- Holds the outer race of a robot arm's turntable bearing on the deck of a small rover.
- Datum: turntable axis, deck's top face at z 0, mm.
- Bearing: 50 x 65 x 7, thin section, from z -5.2 to 1.8. It stands on a ledge at -5.2 and must be held without play. Touch it only outside 61 diameter.
- Deck: bore 70.4 down to the ledge; four M3 pilots on a 78 circle.
- Turntable above: 114 across, underside at z 1.8, turning ±90°. A groove in it, from 54 to 88 diameter, gives room up to z 6.4.
- Load: 1.1 N m of tilt, about 20 N up on one side and down on the other.
- Grit from floors must not get under the turntable easily.
- 100 a year.

A thin bearing takes the shape of its housing, and a printed bore is not round enough. The ring is therefore printed solid in PLA with stock on its walls, then bored to 64.96 mm H7 for a light press. Seat, lip and clamping face are cut in one set-up, so they are true to each other.

The seat lies in a 70 mm skirt that drops into the deck's bore with 0.2 mm a side. The skirt ends 0.6 mm above the ledge, so the bearing touches the ledge and the skirt does not. A lip 1.2 mm thick, open to 61 mm, holds the race from above. Under the collar the ring is relieved by 0.1 mm out to 94 mm diameter; the screws draw this gap down, and that clamps the race.

The 86 mm collar and the screw heads stand free inside the turntable's groove. A brim 1.3 mm thick runs out to 111 mm and leaves a 0.5 mm gap for grit to find.

The model, in OpenSCAD:

```openscad
// Turntable ring. The bearing's housing. Its lip clamps the outer ring on the deck's ledge, and its brim keeps grit from under the turntable.

$fn = 192;

eps = 0.01;
M3_CLEAR = 3.3;
LEAD_IN = 0.5;
DECK_Z = 81;
RING_D = 111;
RING_T = 1.3;
RING_GAP = 0.5;
TABLE_Z = DECK_Z + RING_T + RING_GAP;
SLEW_D = 65;
SLEW_SHOULDERS = [54, 61];
SLEW_GRIP = 0.04;
SLEW_BOSS_D = 86;
COLLAR_H = 3;
RING_SCREW_CIRCLE = 78;
SKIRT_D = 70;
SKIRT_L = 4.6;
CLAMP_GAP = [94, 0.1];  // under the ring's collar, so that its screws clamp the bearing

// Cuts a hole from the origin up along z, open at the bottom.
module drill_up(diameter, depth, lead_in = 0) {
    translate([0, 0, -eps]) {
        cylinder(d = diameter, h = depth + eps);
        if (lead_in > 0)
            cylinder(r1 = diameter / 2 + lead_in + eps, r2 = diameter / 2, h = lead_in + eps);
    }
}

module ring() {
    difference() {
        union() {
            difference() {
                union() {
                    cylinder(d = RING_D, h = RING_T);
                    cylinder(d = SLEW_BOSS_D, h = COLLAR_H);
                }
                drill_up(CLAMP_GAP[0], CLAMP_GAP[1]);
            }
            translate([0, 0, -SKIRT_L])
                cylinder(d = SKIRT_D, h = SKIRT_L + COLLAR_H);
        }
        translate([0, 0, -SKIRT_L])
            drill_up(SLEW_D - SLEW_GRIP, SKIRT_L + TABLE_Z - DECK_Z, LEAD_IN);  // bored, H7
        drill_up(SLEW_SHOULDERS[1], COLLAR_H + eps);
        for (k = [0 : 3])
            rotate([0, 0, 45 + 90 * k])
                translate([RING_SCREW_CIRCLE / 2, 0, 0])
                    drill_up(M3_CLEAR + 0.2, COLLAR_H + eps);
    }
}

ring();
```
